Carries a robot's front casters and sliding bumper. Origin on the ground between the drive wheels, front −y, mm.

- Casters below, plates' tops at z 131, centres (±120, −239): M5 on 36 pitch, 32 barrel passing up; 400 N upward each.
- Cross walls, front faces y −111: 4.8 rivets at x ±120, ±190, z 150.
- Side walls' feet, on top: rivets at (±104, −189), (±104, −206). Behind y −172 the walls reach down past the shelf, outer faces x ±86, with the battery between them.
- Bumper guides, on top: M4 at x ±38, ±62, y −283, −241.
- Bumper's lower stops land at y −290.7, x ±88, z 100, 22 across.
- Bumper's arms, pushed home: inner faces from (±184, −271) to (±206, −225).
- Laser below at (0, −269): M3 at x ±16, 9 mm plug through the middle. Its guard: M4 at (±22, −211).
- Switch holders, on top: M3 at x ±74, ±87, y −259.
- Slot supports, on top: M5 at (±135, −174), (±165, −266).
- 300 yearly, indoors.

The casters set the material. Each pushes up with 400 N, 61 mm ahead of the foremost rivets when its wheel has swung forward: 24 N m over a width of about 120 mm, or 136 MPa in 3 mm sheet. Aluminium of that thickness would bend three times as far and let the bumper's guides tilt. I take S235, laser-cut, bent and zinc plated.

The rear edge turns up in two flanges, 30 high, for the cross walls' rivets. At the front two flanges turn down to z 88, so that the bumper's low stops land on upright metal. The plate's front edge is set back 7 mm beside them, with small relief corners, so the bends are free to form.

The slanted outer edges follow the bumper's arms and stay about 1 mm clear of them at full travel. They back the arms if a hard knock bends them.

The switch holders' M3 threads are cut in the sheet. The slot supports get pressed-in M5 nuts.

The model, in CadQuery:

```python
"""Front shelf."""

import math
import cadquery as cq

CLEARANCE = 50
CLEAR = {2: 2.4, 3: 3.4, 4: 4.5, 5: 5.5, 6: 6.6}  # clearance holes by thread
CLINCH = {3: (4.2, 6.3, 1.5), 4: (5.4, 7.9, 2), 5: (6.4, 8.7, 2), 6: (8.7, 11, 4)}  # self-clinching nuts: shank, body, height
SKIN_T = 3
SLOT_Z1 = 226
NOSE_ROWS = ((SLOT_Z1, 351, 197), (301, 347, 194), (376, 343, 191))  # height, radius of the front, x of the crease
BUMPER_ROWS = ((CLEARANCE, 349, 195), (110, 352.2, 201), (170, 355.4, 205))
T, BEND_R = 3, 4
BEND = T + BEND_R
WALL_X = 83
WALL_OUT = WALL_X + T
WALL_STEP_Y = -172
SHELF_Z = 131
SHELF_TOP = SHELF_Z + T
LEG, RIVET_UP = 30, 19  # a riveted flange, and its rivets' distance from the corner
RIVET_HOLE = 5
WING_Y = 108
SHELF_WING_XS = (120, 190)
SHELF_FOOT = ((104, -189), (104, -206))
POST_W = 16
POST_AT = (74, -302)
LINER_BOLT = (135, -174)
LINER_PROP = (165, -266)
LASER_PITCH = 32
LASER_CABLE = 14
LOW_Y = -269
LOW_GUARD_SCREW = (22, -211)
BUMPER_TRAVEL = 12
BUMPER_Z = 153
BUMPER_PLATE = (200, 8, 80)
BUMPER_Z0 = 88
GUIDE_X = 50
BUMPER_BUFFER = (15.5, 22, 4)
LOW_STOP_XS = (74, 116)
GUIDE_GAP = BUMPER_TRAVEL + BUMPER_BUFFER[2]
SWITCH_X = 80.5
SWITCH_HELD = 8.5
RISER_SCREW = (6.5, -18)
FRONT_CASTER = (120, -239)
CASTER_PITCH = 36
CASTER_BARREL = 32
SIDES = (1, -1)  # left, right


def flange(middle, width, inward, way, leg):
    """A bend of 90 degrees and its leg. middle is the middle of the outer corner, inward points into the sheet that it stands on, way along the leg."""
    plane = cq.Plane(origin=middle, xDir=inward, normal=cq.Vector(*inward).cross(cq.Vector(*way)))
    outer, inner = (BEND - r * math.sqrt(0.5) for r in (BEND, BEND_R))
    return (
        cq.Workplane(plane)
        .moveTo(BEND, 0)
        .threePointArc((outer, outer), (0, BEND))
        .lineTo(0, leg)
        .lineTo(T, leg)
        .lineTo(T, BEND)
        .threePointArc((inner, inner), (BEND, T))
        .close()
        .extrude(width / 2, both=True)
    )


def grid(pitch_x, pitch_y, x=0, y=0):
    return [(x + i * pitch_x / 2, y + j * pitch_y / 2) for j in (-1, 1) for i in (-1, 1)]


def both(points):
    """Points (x, y) on the left and on the right."""
    return [(side * x, y) for side in SIDES for x, y in points]


GUIDE_BLOCK_L = 58  # length along the shaft
GUIDE_BLOCK_BX = 24  # screws' pitch across
GUIDE_BLOCK_BY = 42  # screws' pitch along the shaft


def cone_radius(rows, z):
    return rows[0][1] + (rows[-1][1] - rows[0][1]) * (z - rows[0][0]) / (rows[-1][0] - rows[0][0]) - SKIN_T


NOSE_MAGNET_Z = NOSE_ROWS[1][0]
FRONT_BOSS = (math.sqrt(cone_radius(NOSE_ROWS, NOSE_MAGNET_Z) ** 2 - POST_AT[0] ** 2) + POST_AT[1] - POST_W / 2 - 0.25, 12.8)
BUMPER_FRONT = FRONT_BOSS[0] + 0.25 - math.sqrt(cone_radius(BUMPER_ROWS, BUMPER_Z) ** 2 - POST_AT[0] ** 2)  # the bumper frame's front
BUMPER_BACK = BUMPER_FRONT + T + BUMPER_PLATE[1]
SHELF_FRONT = BUMPER_BACK + GUIDE_GAP
GUIDE_Y = SHELF_FRONT + GUIDE_BLOCK_L / 2
YOKE_Y = SHELF_FRONT + GUIDE_BLOCK_L
SWITCH_Y = YOKE_Y - SWITCH_HELD
RISER_SCREWS = [(SWITCH_X + way * RISER_SCREW[0], SWITCH_Y + RISER_SCREW[1]) for way in SIDES]
GUIDE_SCREWS = both(grid(GUIDE_BLOCK_BX, GUIDE_BLOCK_BY, GUIDE_X, GUIDE_Y))


def make_front_shelf():
    """Carries the front casters and the bumper. Its slanted edges back the bumper's arms, 2 beyond their travel."""
    rear, inner, front, relief = -WING_Y - T, WALL_OUT + BEND, SHELF_FRONT + BEND, LOW_STOP_XS[0] - 4

    # the left half's corners: x, y, radius
    corners = [
        (inner, WALL_STEP_Y - 4, 3),
        (inner, rear - BEND, 0),
        (212, rear - BEND, 0),
        (212, -211, 10),
        (185, -267, 10),
        (148, front, 10),
        (relief, front, 2),
        (relief, SHELF_FRONT, 2),
    ]
    outline = [(x, y) for x, y, _ in corners] + [(-x, y) for x, y, _ in reversed(corners)]
    shelf = cq.Workplane("XY", origin=(0, 0, SHELF_TOP)).polyline(outline).close().extrude(-T)
    for x, y, radius in corners:
        if radius:
            for side in SIDES:
                corner = cq.selectors.NearestToPointSelector((side * x, y, SHELF_Z + T / 2))
                shelf = shelf.edges("|Z").edges(corner).fillet(radius)

    # holes in the sheet
    shelf = (
        shelf.pushPoints(both([FRONT_CASTER])).hole(CASTER_BARREL + 0.5)
        .pushPoints(both(grid(CASTER_PITCH, CASTER_PITCH, *FRONT_CASTER))).hole(CLEAR[5])
        .pushPoints(both(SHELF_FOOT)).hole(RIVET_HOLE)
        .pushPoints(both((LINER_BOLT, LINER_PROP))).hole(CLINCH[5][0])
        .pushPoints(both([LOW_GUARD_SCREW]) + GUIDE_SCREWS).hole(CLEAR[4])
        .pushPoints(both([(LASER_PITCH / 2, LOW_Y)])).hole(CLEAR[3])
        .pushPoints([(0, LOW_Y)]).hole(LASER_CABLE)
        .pushPoints(both(RISER_SCREWS)).hole(3)
    )

    # flanges: the bumper's stops in front, the riveted ones at the rear
    stop_x, stop_w = sum(LOW_STOP_XS) / 2, LOW_STOP_XS[1] - LOW_STOP_XS[0]
    wing_x, wing_w = (inner + 6 + 208) / 2, 208 - (inner + 6)
    for side in SIDES:
        shelf = shelf.union(flange((side * stop_x, SHELF_FRONT, SHELF_TOP), stop_w, (0, 1, 0), (0, 0, -1), SHELF_TOP - BUMPER_Z0))
        shelf = shelf.union(flange((side * wing_x, rear, SHELF_Z), wing_w, (0, -1, 0), (0, 0, 1), LEG))

    rivets = (
        cq.Workplane("XZ", origin=(0, rear, SHELF_Z + RIVET_UP))
        .pushPoints(both([(x, 0) for x in SHELF_WING_XS]))
        .circle(RIVET_HOLE / 2)
        .extrude(T)
    )
    return shelf.cut(rivets)


result = make_front_shelf()
```
